A soft fibre panel, 696 x 696 x 10 mm with square corners, is laid down by a machine arm and worked on in place. Design the board it lies in. The panel's face must be flush with its surroundings, and the panel must drop in with about 3 mm of room on every side.

The board rests on four walls 18 mm thick that form a square of 746 mm outside, and on six blocks, 60 mm square, inside it; all are glued to it. The tools push down with up to 90 N each, above the blocks.

Below, five M8 button-head screws, heads 14 mm across, hold the nest to its stand. They go in last and must stay reachable. From the centre, in mm, they are at (-250, -30), (70, -30), (174, 300), (174, -300) and (-118, 220). Dry room; five a year.

A wide, flat board with a shallow recess is quickly routed from MDF, face up on a vacuum table in one set-up. It is 746 mm square, flush with the walls, and 16 mm thick.

The pocket is 702 mm square, which gives 3 mm on each side, and 10 mm deep, so the panel lies flush. The rim is 22 mm wide and covers the 18 mm walls. The corners have a radius of 8.5 mm. A square panel corner with 3 mm of room still clears that by 0.7 mm; above about 10 mm it would touch.

The floor is 6 mm thick. That is thin for a 700 mm span, but the tools press above the blocks, which carry the load straight down.

Five 16 mm holes go through the floor above the screws. The 14 mm heads drop through them, and a key can follow at any time once the panel is out.

The model, in FreeCAD:

```python
"""Nest top."""

import FreeCAD as App
import Part
from FreeCAD import Vector

BOTH = (-1, 1)

M = 38.1
HALF = M / 2
TOP_T = 16
PANEL_T = 10                                       # the panel lies flush in a pocket of the nest's top
CENTRE_LEG = (-99, -11)
REAR_LEG = (174, 450)
LEFT_LEG = (CENTRE_LEG[0], 300)
NEST_W = 746
PANEL_W = 696
NEST_POCKET, NEST_POCKET_R, KEY_HOLE = PANEL_W + 6, 8.5, 16    # a key reaches the nest's bolts through the pocket's floor
BASE_TO_MAIN = [(-250, CENTRE_LEG[1] - HALF), (70, CENTRE_LEG[1] - HALF)]
BASE_TO_CROSS, BASE_TO_BACK = [(REAR_LEG[0], s * 300) for s in BOTH], [(LEFT_LEG[0] - HALF, 220)]
TOP_HOLES = [Vector(a, b, 0) for a, b in BASE_TO_MAIN + BASE_TO_CROSS + BASE_TO_BACK]

top = Part.makeBox(NEST_W, NEST_W, TOP_T, Vector(-NEST_W / 2, -NEST_W / 2, 0))

pocket = Part.makeBox(NEST_POCKET, NEST_POCKET, PANEL_T,
                      Vector(-NEST_POCKET / 2, -NEST_POCKET / 2, TOP_T - PANEL_T))
corners = [e for e in pocket.Edges if e.BoundBox.ZLength > PANEL_T / 2]
pocket = pocket.makeFillet(NEST_POCKET_R, corners)
top = top.cut(pocket)

for at in TOP_HOLES:
    top = top.cut(Part.makeCylinder(KEY_HOLE / 2, TOP_T, at))

result = top
Part.show(result)
```
